A splash curtain of about 1 kg hangs in front of each ice chamber, and cubes push past it on their way out. I want the rail that it hangs from. Datum: x from the chamber's middle, y back from the cabinet front, z up.

The rail is carried by a stainless plate, 1 mm thick and 692 mm long, whose front face is at y 148 and whose lower edge is at z 428. The curtain hooks on by two 4 mm pins at x ±250, z 421, which must be free to pass right through.

Water runs down plate and rail. It has to drip behind y 150, onto the grid that returns it to the sump, and not into the ice shaft in front. Leave the opening clear below z 390 for the cubes. There are two chambers in a machine: 3,000 a year.

What decides the shape is where the water leaves. A plain flat strip would drip at y 147, too close to the shaft, so I bend its lower edge 45 degrees inward. The edge ends at y 156 and z 404, which puts the drips 6 mm behind the limit and keeps the rail 14 mm above the cubes' space.

The strip is 1 mm 304 stainless, cut by laser and bent once, in the same metal as its carrier so that the two can be spot-welded. It is 692 mm long. The flat part runs from z 443 to 413 and laps the carrier by 15 mm.

Two 4.5 mm holes at z 421 take the pins with half a millimetre to spare. Their upper edge is 4.7 mm below the carrier plate, so the pins pass through freely. The curtain puts only 5 N on each hole.

CAD program (OpenSCAD, mm):

```openscad
// Curtain strip.

$fn = 96;

SKIN = 1;
CLEAR = 4.5;
HEADER_Y = 148;
HEADER_HALF = 346;
STRIP_Z = [413, 443];
STRIP_HOLES = [250, 421];

face = HEADER_Y - SKIN;
lip = SKIN * sqrt(0.5);

// Bend
bend = [face + 2 * SKIN, STRIP_Z[0] + 2 * SKIN * tan(22.5)];
bend_steps = 12;

function arc(c, r, from, to) = [
    for (i = [0 : bend_steps])
        let (a = from + (to - from) * i / bend_steps)
            c + r * [cos(a), sin(a)]
];

module profile() {
    polygon(concat(
        [[face, STRIP_Z[1]]],
        arc(bend, 2 * SKIN, 180, 225),
        [
            [face + 9, STRIP_Z[0] - 9],
            [face + 9 + lip, STRIP_Z[0] - 9 + lip]
        ],
        arc(bend, SKIN, 225, 180),
        [[HEADER_Y, STRIP_Z[1]]]
    ));
}

module strip() {
    rotate([90, 0, 90])
        linear_extrude(height = 2 * HEADER_HALF, center = true)
            profile();
}

// the curtain hangs from these
module holes() {
    for (x = [-STRIP_HOLES[0], STRIP_HOLES[0]])
        translate([x, face, STRIP_HOLES[1]])
            rotate([90, 0, 0])
                cylinder(d = CLEAR, h = 4 * SKIN, center = true);
}

difference() {
    strip();
    holes();
}
```
